A cargo drone carries its freight box by four lugs on the roof. Two beams inside the box, one under each pair of lugs, take that pull. Design the beam; 40 are needed a year.

It is welded between two cross members, 60 mm high and 1270 mm apart between their inner faces. Take the beam's middle as datum. The lugs' centres are at ±300 mm along it, and each lug has two M8 bolts, 26 mm to either side of its centre along the beam. The bolts come up from below. Round each, a 14 mm spacer reaches down from the lug into the beam and must find a firm seat near its bottom.

At full thrust each lug pulls up with 1560 N. Tolerances may leave the load on two diagonal lugs, so allow 3120 N on one.

One lug pulling 3120 N, 335 mm from the nearer end, sets the size. That end holds 3120 × 935 / 1270 = 2300 N, which bends the beam with 770 N m under the lug.

I choose 6061 rectangular tube, 40 × 60 × 3 mm, on edge. With the bolt holes taken out, about 7000 mm³ of section modulus is left, so the stress is 110 MPa, well under a yield of about 276 MPa. The softened metal at the welded ends sees hardly any bending.

Four 9 mm holes, at ±274 and ±326 mm, pass right through. Their upper ends are opened to 14.5 mm in the top wall only. The spacers go in there and stand on the inside of the bottom wall, right above the bolt heads, so the clamping force never squeezes the tube. Sawing and one drilling jig make the whole part.

The part in CadQuery (millimetres):

```python
"""Roof beam."""

import cadquery as cq

BEAM_H = 60
ROOF_BEAM_W = 40
ROOF_BEAM_WALL = 3
BEAM_L = 1270
BEAM_SLEEVE_HOLE = 14.5
LUG_X, LUG_Y = 175, 300
LUG_SCREW_Y = 26
CLEAR = {3: 3.2, 4: 4.5, 5: 5.5, 6: 6.6, 8: 9, 10: 11}
BOTH = (1, -1)
CORNERS = ((1, 1), (-1, 1), (-1, -1), (1, -1))


def four(x, y):
    return [(i * x, j * y) for i, j in CORNERS]


LUGS = four(LUG_X, LUG_Y)
LUG_SCREWS = [(x, y + s * LUG_SCREW_Y) for x, y in LUGS for s in BOTH]


def box_tube(width, height, wall, length):
    """A rectangular tube along y, standing on z = 0."""
    return (
        cq.Workplane("XZ")
        .center(0, height / 2)
        .rect(width, height)
        .rect(width - 2 * wall, height - 2 * wall)
        .extrude(length / 2, both=True)
    )


def make_roof_beam():
    return (
        box_tube(ROOF_BEAM_W, BEAM_H, ROOF_BEAM_WALL, BEAM_L)
        .copyWorkplane(cq.Workplane("XY", origin=(0, 0, BEAM_H)))
        .pushPoints([(0, y) for x, y in LUG_SCREWS if x > 0])
        .cboreHole(CLEAR[8], BEAM_SLEEVE_HOLE, ROOF_BEAM_WALL)
    )


result = make_roof_beam()
```
